A gripper's steel beam, 38.1 mm square, turns level about an upright pivot, but its drive hangs on the front and pulls it off balance. Add about 1.0 kg m to the rear and 0.3 kg m to the right of the pivot. The beam's back face lies 19 mm behind the pivot and is flat from 5 mm above its underside. A hose runs along that face with its lower edge 26 mm above the underside; a distributor and hose loops fill the space from 160 mm left to 110 mm right, out to 140 mm behind. Stay within 260 mm of the beam's centreline. The unit works in dry halls, and 60 are built a year.

A weight far out needs less mass for the same moment, so I put it behind the hoses instead of on the beam. A bar 400 × 80 mm lies from 150 to 230 mm behind the pivot, and a neck 40 mm wide joins it to the beam.

Cut from 19.05 mm S235 plate, the piece weighs about 5.5 kg. Its centre lies 175 mm behind the pivot and 58 mm to the right, which gives 0.97 and 0.32 kg m.

The thickness fits the beam's flat: starting 5 mm above the underside, it ends 2 mm below the hose. The neck stands 150 to 190 mm to the right, past the hose loops, and is welded to the beam along its sides and underside only, since a bead on top would foul the hose. The piece's weight bends the joint with 54 N × 156 mm = 8.4 N m and, as its centre lies 112 mm left of the neck's middle, twists it with 54 N × 112 mm = 6.0 N m. The two side welds alone, counted only on the 15 mm between the rounded edges and with a 3 mm throat, carry the bending at about 37 MPa; the twist adds about 3 MPa.

The outline needs no accuracy, so plasma cutting is enough. Corners are rounded to 15 mm, since the plate swings near people. Plasma leaves the long edges square and burred, so they are ground to a radius of 2 mm, top and bottom, before the piece is welded on. Only the neck's end stays square, to meet the beam; it is just deburred.

The model, in CadQuery:

```python
"""Rear weight. The origin lies on the pivot's axis, 5 mm above the beam's underside; y points to the rear."""

import cadquery as cq

T19 = 19.05
BEAM_W = 38.1
REAR_WEIGHT_X, REAR_WEIGHT_Y, REAR_WEIGHT_NECK = (-160, 240), (150, 230), (150, 190)
EDGE_R = 2  # ground on the long edges, top and bottom


plate = (
    cq.Workplane("XY")
    .polyline([
        (REAR_WEIGHT_NECK[0], BEAM_W / 2),
        (REAR_WEIGHT_NECK[1], BEAM_W / 2),
        (REAR_WEIGHT_NECK[1], REAR_WEIGHT_Y[0]),
        (REAR_WEIGHT_X[1], REAR_WEIGHT_Y[0]),
        (REAR_WEIGHT_X[1], REAR_WEIGHT_Y[1]),
        (REAR_WEIGHT_X[0], REAR_WEIGHT_Y[1]),
        (REAR_WEIGHT_X[0], REAR_WEIGHT_Y[0]),
        (REAR_WEIGHT_NECK[0], REAR_WEIGHT_Y[0]),
    ])
    .close()
    .extrude(T19)
    .edges("|Z and (not <Y)")
    .fillet(15)
)

# All but the two edges of the neck's end, which meets the beam
result = plate.edges("(not |Z) and (not <Y)").fillet(EDGE_R)
```
